Each joint of a three-axis drone gimbal has one of these carriers, which holds a motor's stator outside and its two shaft bearings inside; with three per gimbal, 12,000 are needed a year. Along the shaft from the fixed link's face, the link offers a Ø15.2 bore up to a seat at 2.8 mm, with a Ø20.7 recess above it, three M1.6 threads on an 8.8 mm radius and a Ø1 pin at 15° on that radius; the stator has a Ø10.2 bore and lies from −3.6 to −0.8 mm, the 9 × 3 mm bearings start at −6.7 and 0.3 mm, the turning link leaves a Ø12.2 hole round the front one, and its shaft flange turns at −6.9 mm. A round circuit board with chips on its underside lies behind at 4.6 mm and needs the stator's leads, and a bearing may load the carrier with 156 N.

Bearings and stator must share one axis, or the motor's small air gap closes on one side. I turn the tube, the spigot and both bearing seats in one chucking, from 6061-T6, and then anodise the part with its fits masked.

The tube is Ø10.18 outside and Ø9.02 at the seats, which leaves room for bonding. It ends at −6.5 mm, 0.4 mm short of the turning flange. A shoulder at −0.8 mm sets the stator's place. With 156 N on the front bearing, the tube's root sees about 15 MPa (156 N × 6.8 mm over 71 mm³).

The flange is Ø20.4 × 1.8 mm. Three milled reliefs, 1.2 mm deep, leave pads under the board at the screws and room for its chips between them. Three 4 mm notches pass the leads. The pin's hole is Ø1.2, since the spigot alone centres the part.

The model, in CadQuery:

```python
"""Stator carrier."""

import math
import cadquery as cq

LEAD_IN = 0.3
SLIP = 0.02  # clearance of a pilot or a bonded seat
M16_CLEAR = 1.8
PIN_CLEAR = 1.2
STATOR_L = 2.8
ROTOR_FLOOR = -4.4
BEARING_D = 9
BEARING_W = 3
SHOULDER_D = 8.2
BEARING_Z = (-6.7, 0.3)
TUBE_D, TUBE_END, SPIGOT_Z = 10.2, -6.5, 1.6
WEB_T = 2.8
PILOT_D = 15.2
STATOR_SCREW_R = 8.8
STATOR_PIN_TURN = 15
FLANGE_D, FLANGE_T, FLANGE_RELIEF, RELIEF_W = 20.4, 1.8, 1.2, 10
LEAD_SLOT_W, LEAD_SLOT_R = 4, 5.7
STATOR_MID = ROTOR_FLOOR / 2
BOARD_Z = WEB_T + FLANGE_T


def polar(r, angle):
    return r * math.cos(math.radians(angle)), r * math.sin(math.radians(angle))


def circle_of(r, count=3, start=0):
    return [polar(r, start + k * 360 / count) for k in range(count)]


STATOR_SCREWS = circle_of(STATOR_SCREW_R)
BETWEEN_SCREWS = (60, 180, 300)
STATOR_PIN_AT = polar(STATOR_SCREW_R, STATOR_PIN_TURN)

TUBE_R = (TUBE_D - SLIP) / 2
SEAT_R = (BEARING_D + SLIP) / 2
STATOR_STOP = STATOR_MID + STATOR_L / 2
RELIEF_Z = BOARD_Z - FLANGE_RELIEF
EDGE = 0.2


def spigot(pilot_d, front, back):
    r = (pilot_d - SLIP) / 2
    return [(r - EDGE, front), (r, front + EDGE), (r, WEB_T), (FLANGE_D / 2, WEB_T), (FLANGE_D / 2, back)]


CARRIER_OUTSIDE = [(TUBE_R - EDGE, TUBE_END), (TUBE_R, TUBE_END + EDGE), (TUBE_R, STATOR_STOP), (TUBE_R + 0.4, STATOR_STOP), (TUBE_R + 0.4, SPIGOT_Z), *spigot(PILOT_D, SPIGOT_Z, BOARD_Z)]
CARRIER_FRONT_BORE = [(SEAT_R + EDGE, TUBE_END), (SEAT_R, TUBE_END + EDGE), (SEAT_R, BEARING_Z[0] + BEARING_W), (SHOULDER_D / 2, BEARING_Z[0] + BEARING_W), (SHOULDER_D / 2, BEARING_Z[1])]
CARRIER_REAR_BORE = [(SEAT_R, BEARING_Z[1]), (SEAT_R, RELIEF_Z - LEAD_IN), (SEAT_R + LEAD_IN, RELIEF_Z), (SEAT_R + LEAD_IN, BOARD_Z)]

# the board lies on three pads, with its chips between them
relief = (
    cq.Workplane("XY", origin=(0, 0, BOARD_Z))
    .placeSketch(
        cq.Sketch()
        .parray(FLANGE_D / 2, BETWEEN_SCREWS[0], 360, 3)
        .slot(FLANGE_D, RELIEF_W)
        .clean()
    )
    .extrude(-FLANGE_RELIEF)
)

carrier = (
    cq.Workplane("XZ")
    .polyline([*CARRIER_OUTSIDE, *reversed(CARRIER_FRONT_BORE + CARRIER_REAR_BORE)])
    .close()
    .revolve(360, (0, 0, 0), (0, 1, 0))
    .cut(relief)
    # notches that run from LEAD_SLOT_R out through the rim
    .copyWorkplane(cq.Workplane("XY"))
    .polarArray(LEAD_SLOT_R + FLANGE_D / 2, BETWEEN_SCREWS[0], 360, 3)
    .slot2D(FLANGE_D, LEAD_SLOT_W)
    .cutBlind(BOARD_Z)
    .copyWorkplane(cq.Workplane("XY", origin=(0, 0, BOARD_Z)))
    .pushPoints(STATOR_SCREWS)
    .hole(M16_CLEAR)
    .copyWorkplane(cq.Workplane("XY", origin=(0, 0, BOARD_Z)))
    .pushPoints([STATOR_PIN_AT])
    .hole(PIN_CLEAR)
)

result = carrier
```
